A wearer changes the battery of a hip exoskeleton behind their own back, by feel, and this guide leads it home and carries it. It sits on a flat face 154 mm wide; from the face's middle and the line of its two M3 countersunk screws, at ±48 mm, the face runs from 19 mm below to 22.9 mm above, with a shallow pocket between the screws from 9.7 mm below to 11.2 mm above. The battery weighs about 0.35 kg, slides down over the guide from above, hangs on its top end and must not pull off backward; allow 35 N for steps and knocks. The battery leaves room for a guide up to 3 mm thick and 135 mm wide. It is worn outdoors, and 5,000 are needed a year.

The battery has to be held in every direction but up, so the guide is a wide dovetail: 129 mm across at the foot and 132 mm at the outer face, 2.5 mm thick. Its top edge, 12 mm above the screws, carries the weight.

Over the last 7 mm the top narrows by 4 mm a side. A battery set down a few millimetres off centre still finds its way.

PA6-GF30 is stiff and wears well under sliding, and a moulding gives the sloped flanks without machining. Flanks, countersinks and windows all open outward, so the mould parts in one direction without slides. Two windows of 40 × 22 mm save weight and leave a frame with a 4 mm bar in the middle. The screw heads sink flush, so the battery passes over them.

The model, in CadQuery:

```python
"""Battery guide. Its top narrows, so that the battery finds it by feel.
x points backward, out of the face, y across it and z up it. The face lies at x = 12.3, its middle at y = 0 and the screws' line at z = 0."""

import cadquery as cq

SLOPE_X = 12.3
STOP_Y = 48
GUIDE_HALF, GUIDE_T, GUIDE_FLARE, GUIDE_FROM, GUIDE_TO, GUIDE_NOSE, GUIDE_TAPER = 64.5, 2.5, 1.5, -17, 12, 7, 4


def dovetail(taper=0.0):
    """The guide's section, in x and y."""
    foot, top = GUIDE_HALF - taper, GUIDE_HALF + GUIDE_FLARE - taper
    return [(SLOPE_X, -foot), (SLOPE_X + GUIDE_T, -top), (SLOPE_X + GUIDE_T, top), (SLOPE_X, foot)]


guide = (
    cq.Workplane("XY", origin=(0, 0, GUIDE_FROM))
    .polyline(dovetail()).close()
    .workplane(offset=GUIDE_TO - GUIDE_NOSE - GUIDE_FROM)
    .polyline(dovetail()).close()
    .workplane(offset=GUIDE_NOSE)
    .polyline(dovetail(GUIDE_TAPER)).close()
    .loft(ruled=True)
)

window = cq.Sketch().rect(40, 22).vertices().fillet(4).reset()
for y in (-22, 22):
    guide = guide.cut(
        cq.Workplane("YZ", origin=(SLOPE_X, y, (GUIDE_FROM + GUIDE_TO) / 2))
        .placeSketch(window)
        .extrude(GUIDE_T, taper=-2)
    )

guide = (
    guide.copyWorkplane(cq.Workplane("YZ", origin=(SLOPE_X + GUIDE_T, 0, 0)))
    .pushPoints([(-STOP_Y, 0), (STOP_Y, 0)])
    .cskHole(2 * 1.7, 2 * 3.4, 90)
)

result = guide
```
